- Pivot for a swinging mower blade tip, which folds back when it hits a stone. Two per machine, 300 a year.
- Datum: the flat underside of the blade bar, z down.
- The tip is 4.76 mm thick, of hard wear steel, with a 20.3 mm hole. It must swing freely with the joint fully tightened.
- An M10 countersunk screw (ISO 10642) comes from below, with a lock nut above the bar.
- The cut is at z 18. Nothing may hang below z 12.
- At 2,000 rpm the tip pulls outward with about 5.3 kN.
- Sand, wet grass, constant small movements.

The screw must be tight and the tip loose, so the bush takes the clamping force and the tip turns on its outside. The barrel is 5.2 mm long for a 4.76 mm tip, which leaves 0.44 mm of free play however hard the nut is pulled. It is 20 mm across, 0.3 mm less than the hole.

At speed the pressure is 5,300 / (20 × 4.76) = 56 MPa. On a bare 10 mm screw it would be double, and on its thread.

A flange 32 mm wide and 4 mm thick carries the tip from below. The screw's head sinks into it, so the whole joint ends at z 9.2. The countersink runs on into the barrel and leaves 2.8 mm of wall there.

It is turned from C45 and hardened to 45 HRC, because the tip's own steel is hard and sand gets between them.

The part in CadQuery (millimetres):

```python
"""Blade bush. Here z points up from the top of the flange, and the bar's underside lies at z = 5.2."""

import cadquery as cq

BUSH_D, BUSH_L, BUSH_FLANGE_D, BUSH_FLANGE_H = 20, 5.2, 32, 4


def turned(*outline):
    """A round piece about z, from the points (diameter, z) of half its section."""
    return cq.Workplane("XZ").polyline([(d / 2, z) for d, z in outline]).close().revolve(360, (0, 0, 0), (0, 1, 0))


BUSH_OUTSIDE = [(BUSH_D - 0.6, BUSH_L), (BUSH_D, BUSH_L - 0.3), (BUSH_D, 0), (BUSH_FLANGE_D, 0), (BUSH_FLANGE_D, -BUSH_FLANGE_H)]
BUSH_BORE, BUSH_SINK = 10.5, 22.4  # ISO 10642 M10

result = turned(*BUSH_OUTSIDE, (BUSH_SINK, -BUSH_FLANGE_H), (BUSH_BORE, (BUSH_SINK - BUSH_BORE) / 2 - BUSH_FLANGE_H), (BUSH_BORE, BUSH_L))
```
